People working beside a robot read its state from a lit band at the tool end. This part is that band. Datum: the end face of the tool flange's body, next to the last joint.

- It sits on a step of the body, Ø86 and 13 mm long; beyond the step the body is Ø92.
- Light comes from inside through four 4 mm radial holes, 90° apart, centred 10.5 mm from the datum face.
- The band should glow all round and not only at the holes.
- The housing next to it stands still, 1.5 mm from the datum face, while the band turns at up to 180°/s.
- Hands and coolant mist touch it; no load. Behind the holes lies a circuit board, and only the band closes them.
- 400 a year.

The band has to carry light sideways from four small holes, so I choose white acrylic, which scatters it along the ring. How even the glow is between the holes is to be tested.

The ring is 13 mm long and Ø92, so it fills the step, lies flush with the body and keeps the 1.5 mm running gap. Its bore is 86.2 mm. The 0.2 mm of play lets it slide on and leaves room for a film of adhesive, which holds it without screws that would cast shadows. That leaves a wall of 2.9 mm. The adhesive is clear, and also keeps the mist out of the holes. These reach to 12.5 mm from the datum face, just where the chamfer in the bore begins, so it goes all round on the step's shoulder too.

All edges have 0.5 mm chamfers for the hands that touch them. At 400 a year it is turned from cast tube, which wastes little material and needs no mould.

The part in CadQuery (millimetres):

```python
"""Light ring."""

import cadquery as cq

PLAY = 0.2
LEAD_IN = 0.5
TOOL_D = 92
HALO_W = 13
HALO_T = 3

bore = TOOL_D - 2 * HALO_T + PLAY
d = TOOL_D
length = HALO_W
edge = LEAD_IN

result = (
    cq.Workplane("XY")
    .circle(d / 2)
    .circle(bore / 2)
    .extrude(length)
    .edges("%CIRCLE")
    .chamfer(edge)
)
```
